A base is needed in the 12 mm gap between a press bench's frame and its top plate, at the left. Datum: its front left corner, x to the right, y back.

Rails below cover x = 1 to 41, x = 94 to 134 and y < 40. A riser above has M6 threads at x = 50 and 72, and 6 mm dowels 10 mm proud at x = 18, all at y = 190 and 270. Its press head pulls up with 212 N at x = 177, y = 230.

The top plate brings M6 screws, which pass on into the rail below, at (114, 95) and (114, 447), an M5 at (65, 92), and sliding 6 mm dowel holes at (71, 109) and (47, 417). A button box needs M4 at (36, 10) and (36, 70), and an M12 × 1.5 cable gland at (63, 72). Hoses pass through 38 mm at (60, 307).

At this level, lifts move beyond x = 160. Two a year.

The part ties four neighbours to one set of positions, so it is a plain plate with accurate holes: 132 × 484 × 12 mm, milled from 6061-T6. Its width reaches over both rails and stays 28 mm clear of the lifts.

The riser's screws come from below, and their heads hang in the gap between the rails. The gland sits in the same gap, with its axis 22 mm from the nearer rail, and is threaded from the underside. The riser's dowels slide in. Those for the top plate are pressed in.

The head's pull pivots the strip about its outer edge, so the two M6 screws at x = 114 hold 212 × 177 / 114 = 329 N. Between them, 352 mm apart, this gives 27 N m of bending. With about 112 mm of width left beside the holes, the stress is 27,400 × 6 / (112 × 12²) = 10 MPa.

The part in CadQuery (millimetres):

```python
"""Left strip. Here x counts from the bench's centre line, so the front left corner lies at x = -486, y = 0."""

import cadquery as cq

TAP_DRILL = {3: 2.5, 4: 3.3, 5: 4.2, 6: 5, 8: 6.8, 10: 8.5, 12: 10.5}
CLEAR = {3: 3.4, 4: 4.5, 5: 5.5, 6: 6.6, 8: 9}
LEAD_IN = 0.4
DOWEL_TIGHT, DOWEL_SLIP = 0.02, 0.05  # an m6 dowel is pressed into an H7 hole so much under its size, and slides in one so much over
SIDES = (-1, 1)
STRIP_T = 12
STATION_X = 243
WORK_Y = 230
EDGE_X = 2 * STATION_X
INNER_X = 114
OUTER_X = EDGE_X - INNER_X
BOX_W = 72
BOX_D = 80
BOX_X = -(EDGE_X - BOX_W / 2)
BOX_Y = BOX_D / 2
BOX_SCREWS = [(BOX_X, BOX_Y - 30), (BOX_X, BOX_Y + 30)]
ENTRY_X = 27
ENTRY_Y = 32
ENTRIES = [(BOX_X + ENTRY_X, BOX_Y + ENTRY_Y)]
LEAD_GLAND_THREAD = 12
RISER_V = 40
RISER_DOWEL = 6
SHORT_RISER_SCREWS = [(u - EDGE_X, WORK_Y + s * RISER_V) for u in (50, 72) for s in SIDES]
SHORT_RISER_DOWELS = [(18 - EDGE_X, WORK_Y + s * RISER_V) for s in SIDES]
WING_D = 484
STRIP_W = 132
PLATE_SCREW_Y = (95, 447)
PLATE_SCREWS = [(-OUTER_X, y) for y in PLATE_SCREW_Y]
PLATE_CAP_SCREWS = [(-421, 92)]
PLATE_DOWELS = [(-415, 109), (-439, 417)]  # two for each strip
PLATE_DOWEL = 6
PLATE_TAP = 10.5
CABLE_HOLES = [(-426, 307)]
CABLE_HOLE_D = 38


def reamed(strip, points, d):
    """An H7 hole with a lead-in."""
    return strip.pushPoints(points).cskHole(d, d + 2 * LEAD_IN, 90)


def tapped(strip, points, m):
    return strip.pushPoints(points).hole(m, PLATE_TAP).pushPoints(points).hole(TAP_DRILL[m])


strip = (
    cq.Workplane("XY", origin=(-EDGE_X, 0, 0))
    .box(STRIP_W, WING_D, STRIP_T, centered=False)
    .faces(">Z")
    .workplane(origin=(0, 0, 0))
    .pushPoints(SHORT_RISER_SCREWS + PLATE_SCREWS)
    .hole(CLEAR[6])
)
strip = reamed(strip, SHORT_RISER_DOWELS, RISER_DOWEL + DOWEL_SLIP)
strip = reamed(strip, PLATE_DOWELS, PLATE_DOWEL - DOWEL_TIGHT)
strip = strip.pushPoints(CABLE_HOLES).hole(CABLE_HOLE_D)
strip = tapped(strip, BOX_SCREWS, 4)
strip = tapped(strip, PLATE_CAP_SCREWS, 5)

# The lead's gland is screwed in from below
result = (
    strip.copyWorkplane(cq.Workplane("XY"))
    .pushPoints(ENTRIES)
    .circle(LEAD_GLAND_THREAD / 2)
    .cutBlind(PLATE_TAP)
    .pushPoints(ENTRIES)
    .circle(TAP_DRILL[LEAD_GLAND_THREAD] / 2)
    .cutThruAll()
)
```
